This is the front half of the long skirt that hides a serving robot's chassis and mast, from base to waist. It is seen from close by and wiped every day.

Datum: the mast's axis and the floor.
- It stands on the round, flat top of the base, 232 mm up and 240 mm in radius, and ends at 900 mm.
- It meets the rear half on a plane 10 mm behind the axis. Half widths there: 238 mm at height 232, 230 at 415, 209 at 620, 164 at 810 and 127 at 900.
- Inside, the chassis deck reaches 129 mm forward and 137 mm to each side, at 337 to 359 mm.
- A flange at the hem, a ring at the waist and ribs along the seam will be bonded in. A decorative apron is taped over the front.

Its only loads are knocks from chairs and bags. We build 200 a year.

At 668 mm tall and 476 mm wide, this shell would need a very large injection tool for 200 pieces a year. Vacuum-formed ABS needs only a one-sided form, and takes paint well.

Forming dictates the rest. The shell is drawn with one wall of 2.6 mm, and has no bosses, holes or lips; flange, ring and ribs do the fastening. The real wall will vary, because the sheet thins where it stretches. At the hem, 476 mm of width becomes about 740 mm of wall, so a mean of 2.6 mm takes sheet of at least 2.6 x 740 / 476 = 4.0 mm, and the ends of the form take more. The sides lean in by 3° toward the front, so it lifts straight off its form.

The front stands 208 mm ahead of the axis at the hem, well clear of the deck, and draws in to 122 mm at the waist. Sections fuller than an ellipse give the skirt a broad front for the apron, while the hem still stays on the base's flat top. Seam, hem and waist are trimmed flat, each 0.075 mm short of its plane. At seam and waist this leaves room for cement; at the hem it lets the flange, which is bolted to the base, bear there instead of the shell's edge.

CAD program (build123d, mm):

```python
"""Skirt front."""

import math
from functools import cache
from build123d import *

BASE_TOP = 232
SHELL_DRAFT, WAIST_Z, CEMENT = 3, 900, 0.15
SKIRT_SEAM, SKIRT_WALL = 10, 2.6
SKIRT = [(BASE_TOP, 238, -208, 236, 2.6, 2.0), (310, 235, -208, 228, 2.6, 2.0), (415, 230, -207, 212, 2.7, 2.0), (520, 221, -203, 190, 2.8, 2.0),
         (620, 209, -194, 166, 2.8, 2.0), (720, 189, -176, 140, 2.8, 2.0), (810, 164, -148, 114, 2.7, 2.1), (865, 138, -130, 93, 2.5, 2.2),
         (WAIST_Z, 127, -122, 84, 2.4, 2.3)]


def blend(rows, along):
    """The row at a fraction along a table, on curves that pass through its rows and never overshoot them."""
    steps = [math.hypot(b[0] - a[0], max(abs(v - u) for u, v in zip(a[1:4], b[1:4]))) for a, b in zip(rows, rows[1:])]
    rates = [[(v - u) / h for u, v in zip(a, b)] for a, b, h in zip(rows, rows[1:], steps)]
    slopes = [rates[0], *([2 * p * q / (p + q) if p * q > 0 else 0 for p, q in zip(a, b)] for a, b in zip(rates, rates[1:])), rates[-1]]
    s, k = along * sum(steps), 0
    while k < len(steps) - 1 and s > steps[k]:
        s, k = s - steps[k], k + 1
    t, h = s / steps[k], steps[k]
    if not 0 <= t <= 1:
        return [a + rate * s for a, rate in zip(rows[k], rates[k])]
    return [(1 + 2 * t) * (1 - t) ** 2 * a + t * (1 - t) ** 2 * h * p + t * t * (3 - 2 * t) * b + t * t * (t - 1) * h * q
            for a, b, p, q in zip(rows[k], rows[k + 1], slopes[k], slopes[k + 1])]


def fraction_at(rows, z):
    low, high = -0.1, 1.1
    for _ in range(30):
        middle = (low + high) / 2
        low, high = (middle, high) if blend(rows, middle)[0] < z else (low, middle)
    return low


def skin_point(shell, side, along, turn, inset=0.0, level=False):
    """A point of the front (side -1) or back (1) of a shell, inset under its surface; turn runs from 0 at the left seam to 180 at the right."""
    rows, seam, _ = shell

    def on_surface(along, turn):
        z, half, front, back, n_front, n_back = blend(rows, along)
        depth, n = (back - seam, n_back) if side > 0 else (seam - front, n_front)
        c, s = math.cos(math.radians(turn)), math.sin(math.radians(turn))
        r = (abs(c) ** n + max(s, 0) ** n) ** (-1 / n)
        return Vector((half - depth * r * s * math.tan(math.radians(SHELL_DRAFT))) * r * c, seam + side * depth * r * s, z)

    across = on_surface(along, turn + 0.1) - on_surface(along, turn - 0.1)
    upward = on_surface(along + 0.001, turn) - on_surface(along - 0.001, turn)
    out = across.cross(upward).normalized() * side
    if level:
        out = Vector(out.X, out.Y) / (1 - out.Z ** 2)
    return on_surface(along, turn) - out * inset


def half_body(shell, side, inset=0.0, wall=0.0, past=6):
    """Half of a shell, inset under its surface: solid, or a skin of that wall. It runs past the seam and both ends, to be trimmed."""
    rows, _, sections = shell
    turns = [-past + (180 + 2 * past) * k / 26 for k in range(27)]
    start, end = fraction_at(rows, rows[0][0] - past), fraction_at(rows, rows[-1][0] + past)

    def curve(k, depth):
        along = start + (end - start) * k / sections
        points = [skin_point(shell, side, along, turn, depth, level=k in (0, sections)) for turn in turns]
        return Edge.make_spline(points, parameters=turns)

    wires = []
    for k in range(sections + 1):
        outer = curve(k, inset)
        if wall:
            inner = curve(k, inset + wall)
            wires.append(Wire([outer, Edge.make_line(outer @ 1, inner @ 1), inner, Edge.make_line(inner @ 0, outer @ 0)]))
        else:
            wires.append(Wire([outer, Edge.make_line(outer @ 1, outer @ 0)]))
    return Solid.make_loft(wires)


def half_box(shell, side):
    """What is kept of a formed half: from the seam outward, between its first and last rows, with room for the cement."""
    rows, seam, _ = shell
    return Solid.make_box(600, 300, rows[-1][0] - rows[0][0] - CEMENT, Plane((-300, seam + side * CEMENT / 2 - 300 * (side < 0), rows[0][0] + CEMENT / 2)))


SKIRT_SHELL = (SKIRT, SKIRT_SEAM, 32)


@cache
def skirt_body(side, inset=0.0, wall=0.0):
    return half_body(SKIRT_SHELL, side, inset, wall)


with BuildPart() as shell:
    add(skirt_body(-1, 0, SKIRT_WALL))
    add(half_box(SKIRT_SHELL, -1), mode=Mode.INTERSECT)

result = shell.part
```
